A hollow-shaft encoder rides on the end of a motor's shaft. Its body must not turn, but has to follow the shaft's run-out. Design the link that holds it.

With the shaft's axis as datum, the encoder offers two M2 threads at (0, ±15.5) mm. The motor offers two M3 posts at (23, -6) and (-23, 6) mm. Both pairs of faces are flat and square to the shaft, and lie against opposite sides of the link. The encoder's are bosses 5 mm across, 0.8 mm proud of its body; the posts are 7 mm across. The encoder's hub, 12 mm across, turns in the middle. There is room out to radius 37 mm, but for two of the motor's connectors. With angles counted from +x toward +y, one reaches in to radius 26 mm between 237° and 273°, the other to 29 mm between 185° and 195°.

Run-out is 0.02 mm, and may put no more than 2 N on the encoder's bearings in any direction across the shaft. In assembly the body is turned by at least ±3° to align it, then clamped. Housing air gets to 120 °C. Yearly: 4,000.

The link must be soft across the shaft in both directions, yet stiff round it. A flat cross flexure does that: two blades from the encoder and two from the posts, at right angles, meet at the ends of a floating strut. It is laser-cut from 0.3 mm hard 301 strip and needs no bends.

The blades are 1.2 mm wide and about 20 and 16.5 mm long, measured to the strut's ends. A pair gives 2 × 12 × E × I / L³, with I = 0.3 × 1.2³ / 12 = 0.043 mm⁴. That is about 25 N/mm one way and 44 N/mm the other, so 0.02 mm of run-out puts about 1 N on the encoder. Turning would have to stretch the blades lengthwise, which they resist.

The strut is 3 mm wide and opens into a ring of 15 mm bore round the hub. The post holes are 3.4 mm slots that allow ±4°. Over all of that the link clears both connectors by more than 4 mm.

CAD program (build123d, mm):

```python
"""Tether. A cross flexure: two slender blades from the encoder, and two at right angles from the posts, meet at the ends of a floating strut.
The encoder follows the shaft along it and across it (under 50 N/mm), and can't turn (570 Nm/rad). The slots let it be aligned to the magnets."""

import math
from functools import cache
from build123d import *

CLEAR = {2: 2.4, 2.5: 2.9, 3: 3.4, 4: 4.5}
POST_D = 7
ENCODER_SCREW_R = 15.5
ENCODER_BOSS = (5, 0.8)
TETHER, TETHER_RING, TETHER_BLADE, TETHER_STRUT, TETHER_POST, TETHER_SWING = 0.3, (7.5, 11.5), 1.2, 3, (23, -6), 4


def rectangle(x0, x1, y0, y1, radius=0):
    with BuildSketch() as panel:
        with Locations(((x0 + x1) / 2, (y0 + y1) / 2)):
            Rectangle(x1 - x0, y1 - y0)
        if radius:
            fillet(panel.vertices(), radius)
    return panel.sketch


def corners(sketch):
    """The vertices at which an outline has a kink."""
    kinks = []
    for vertex in sketch.vertices():
        ways = [e.tangent_at(end) for e in sketch.edges() for end in (0, 1) if (e.position_at(end) - Vector(vertex)).length < 1e-4]
        if abs(ways[0].dot(ways[1])) < 0.99:
            kinks.append(vertex)
    return kinks


def discs(points, diameter):
    with BuildSketch() as pattern:
        with Locations(*points):
            Circle(diameter / 2)
    return pattern.sketch


ENCODER_SCREWS = [(0, ENCODER_SCREW_R), (0, -ENCODER_SCREW_R)]


@cache
def tether_outline():
    knee, half = Vector(TETHER_POST[0], ENCODER_SCREW_R), TETHER_BLADE / 2
    post_r, post_angle = math.hypot(*TETHER_POST), math.degrees(math.atan2(*TETHER_POST[::-1]))
    swing = Edge.make_circle(post_r, start_angle=post_angle - TETHER_SWING, end_angle=post_angle + TETHER_SWING)
    with BuildSketch() as arm:
        add(discs(ENCODER_SCREWS[:1], ENCODER_BOSS[0]))
        add(rectangle(0, knee.X, knee.Y - half, knee.Y + half))
        add(rectangle(knee.X - half, knee.X + half, TETHER_POST[1], knee.Y))
        SlotArc(swing, POST_D)
        SlotArc(Edge.make_line((0, 0), knee), TETHER_STRUT)
    with BuildSketch() as outline:
        Circle(TETHER_RING[1])
        with PolarLocations(0, 2):
            add(arm.sketch)
        fillet(corners(outline.sketch), 0.5)
        Circle(TETHER_RING[0], mode=Mode.SUBTRACT)
        add(discs(ENCODER_SCREWS, CLEAR[2]), mode=Mode.SUBTRACT)
        for side in (0, 180):
            SlotArc(swing.rotate(Axis.Z, side), CLEAR[3], mode=Mode.SUBTRACT)
    return outline.sketch


with BuildPart() as tether:
    extrude(tether_outline(), TETHER)

result = tether.part
```
